Design the housing that carries a track sprocket's shaft on the side wall of a tracked mower. Distances run outward from the wall's outer face.

- The wall is 6 mm thick with a 70.3 mm hole. Behind it a reducer has a 70.1 mm register, 4 mm deep, and four M10 threads on a 100 mm circle. Housing and reducer share these screws, and must be in line.
- The 25 mm shaft brings two 6205 bearings (52 mm outside, 15 wide), whose outermost faces lie at -1 and 47 mm. Their outer rings stand still.
- A 30 x 47 x 7 lip seal keeps mud out beyond the outer bearing. It runs on a 30 mm sleeve on the shaft.
- The sprocket's hub starts at 60 mm. Its load, up to 3100 N in any radial direction, acts at 85 mm.
- A welded brace stands 70 mm from the shaft's axis.
- The bearings must be replaceable.
- Yearly need: 600.

Everything here depends on round seats that share one axis. The housing is turned from S355 bar, with spigot, flange face, bearing seat and seal seat cut in one chucking. A casting would need a pattern and the same turning.

The 70 mm spigot is 9 mm long. It passes the wall and enters the reducer's register by 3 mm, so it centres the reducer on the shaft.

Both bearings slide into one 52.02 mm bore from the back. They stop at a shoulder at 47 mm, where the bore narrows to 47 mm for the seal. A circlip groove at the back holds them in, and lets them out again.

The load's moment is 3100 x 0.085 = 264 N m. At worst it tilts the flange across two opposite screws, 100 mm apart, with about 2600 N each, which is little for M10. The flange is 10 mm thick and 124 mm across, 8 mm clear of the brace. The barrel ends at 56 mm, 4 mm short of the sprocket.

CAD program (FreeCAD, mm):

```python
"""Bearing carrier."""

import math
import FreeCAD as App
import Part
from FreeCAD import Vector

CLEAR = {4: 4.5, 5: 5.5, 6: 6.6, 8: 9, 10: 11, 12: 13.5, 16: 17.5}  # clearance holes
LEAD_IN = 0.8
DRIVE_BEARING = (25, 52, 15)  # 6205-2RS
CARRIER_SEAT = DRIVE_BEARING[1] + 0.02
DRIVE_CLIP = (55, 2.15, 2)  # DIN 472 52
SEAL = (30, 47, 7)
CARRIER_D, CARRIER_SPIGOT, CARRIER_L, CARRIER_FLANGE_D, CARRIER_FLANGE, DRIVE_PCD = 70, 9, 56, 124, 10, 100
BEARING_ZS = (-1, 32)
SHOULDER_Z = BEARING_ZS[1] + DRIVE_BEARING[2]


def ring_of(pcd, count, start):
    return [(pcd / 2 * math.cos(math.radians(start + k * 360 / count)), pcd / 2 * math.sin(math.radians(start + k * 360 / count))) for k in range(count)]


DRIVE_BOLTS = ring_of(DRIVE_PCD, 4, 45)


def section(*points):
    """Half a section (radius, z), to revolve about z."""
    corners = [Vector(r, 0, z) for r, z in points]
    return Part.Face(Part.makePolygon(corners + corners[:1]))


def bores(part, places, d, depth):
    """Round holes in the part, from each place down its z."""
    return part.cut([Part.makeCylinder(d / 2, depth, place - Vector(0, 0, depth)) for place in places])


barrel, flange, seat, seal, back, c = CARRIER_D / 2, CARRIER_FLANGE_D / 2, CARRIER_SEAT / 2, SEAL[1] / 2, -CARRIER_SPIGOT, LEAD_IN
profile = section((seat + c, back), (barrel - c, back), (barrel, back + c), (barrel, 0), (flange - c, 0), (flange, c), (flange, CARRIER_FLANGE - c), (flange - c, CARRIER_FLANGE), (barrel, CARRIER_FLANGE),
                  (barrel, CARRIER_L - c), (barrel - c, CARRIER_L), (seal + c, CARRIER_L), (seal, CARRIER_L - c), (seal, SHOULDER_Z), (seat, SHOULDER_Z), (seat, back + c))
part = profile.revolve(Vector(0, 0, 0), Vector(0, 0, 1), 360)
part = bores(part, [Vector(0, 0, BEARING_ZS[0])], *DRIVE_CLIP[:2])
part = bores(part, [Vector(*p, CARRIER_FLANGE) for p in DRIVE_BOLTS], CLEAR[10], CARRIER_FLANGE)

result = part
Part.show(result)
```
